- Job: takes the torque off a small servo motor and drives the first reduction wheel.
- Heights are from the motor's front face.
- Motor shaft: steel, 1.5 mm, ends at 3.8 mm. The motor's boss reaches 1.5 mm.
- Mating wheel: 51 teeth, module 0.3, 20°, profile shift −0.4; axis 9.0 mm away; face from 2.7 to 3.6 mm.
- Tooth play: 0.024 mm at the pitch circle, half from each gear.
- A fixed hood, open towards the wheel, surrounds it: 4.2 mm inside, ceiling at 4.1 mm.
- Load: 7.8 mN m stalled, both directions; up to 13,700 rpm, greased.
- It must not slip or creep on the shaft.
- 50,000 a year.

The centre distance leaves 2 × 9.0 / 0.3 − 51 = 9 teeth. So few would be badly undercut, so the profile is shifted by +0.4, which also matches the wheel's −0.4. The tip comes out at 3.54 mm and clears the hood.

Tooth force is only 7.8 / 1.35 = 5.8 N, so free-cutting brass is enough. It is turned from bar, reamed and hobbed straight through.

The bore is 1.48 mm, a press fit of 0.02 mm on the shaft. About 0.35 mm of metal remains under the tooth roots, too little for a key or a grub screw. Both ends of the bore have a 0.15 mm lead-in, so it can be pressed on either way round.

At 2.0 mm long it reaches from just above the boss to the shaft's end, and overlaps the wheel on both sides.

The model, in CadQuery:

```python
"""Motor pinion. The origin is the middle of its lower end, 1.8 mm above the motor's front face."""

from math import acos, cos, pi, radians, sin, tan
import cadquery as cq

fine_lead_in = 0.15  # chamfer that finds a seat, on thin walls and pins
module, count, shift, pressure_angle = 0.3, 9, 0.4, 20  # motor teeth
backlash = 0.012  # comes off each tooth
pin_tight = 0.02
broken = 0.1
motor_shaft_d = 1.5
motor_pinion_l = 2.0
motor_pinion_bore = motor_shaft_d - pin_tight

tip_d = module * (count + 2 + 2 * shift)
root_d = module * (count - 2.5 + 2 * shift)
base_d = module * count * cos(radians(pressure_angle))


def turned(profile):
    """Revolves a closed profile of (radius, height) points about Z."""
    return cq.Workplane("XZ").polyline(profile).close().revolve(360, (0, 0, 0), (0, 1, 0))


def polar(r, angle):
    return r * cos(angle), r * sin(angle)


def half_tooth(r):
    """Half the angle that an involute tooth fills at the radius r."""
    pressure = radians(pressure_angle)
    roll = acos(min(base_d / 2 / r, 1))
    thickness = pi / 2 + 2 * shift * tan(pressure) - backlash / module
    return thickness / count + tan(pressure) - pressure - tan(roll) + roll


def flank(k, r, side):
    """The point at the radius r on one side of tooth k."""
    return polar(r, 2 * pi * k / count + side * half_tooth(r))


def gear(height):
    """An involute gear, a little over its tip diameter; one tooth points along +X."""
    root, start, out = root_d / 2, base_d / 2, tip_d / 2 + 0.05 * module
    middle = (start + out) / 2
    outline = cq.Workplane("XY").moveTo(*flank(0, root, -1))
    for k in range(count):
        if k > 0:
            outline = outline.lineTo(*flank(k, root, -1))
        outline = (
            outline.lineTo(*flank(k, start, -1))
            .threePointArc(flank(k, middle, -1), flank(k, out, -1))
            .lineTo(*flank(k, out, 1))
            .threePointArc(flank(k, middle, 1), flank(k, start, 1))
            .lineTo(*flank(k, root, 1))
        )
    return outline.close().extrude(height)


def sleeve_profile(bore, outside, height, edge):
    """The bore has a fine lead-in at both ends."""
    r, out, c, lead = bore / 2, outside / 2, edge, fine_lead_in
    return [
        (r, lead), (r + lead, 0), (out - c, 0), (out, c),
        (out, height - c), (out - c, height), (r + lead, height), (r, height - lead),
    ]


pinion = turned(sleeve_profile(motor_pinion_bore, tip_d, motor_pinion_l, broken))
pinion = pinion.intersect(gear(motor_pinion_l))

result = pinion
```
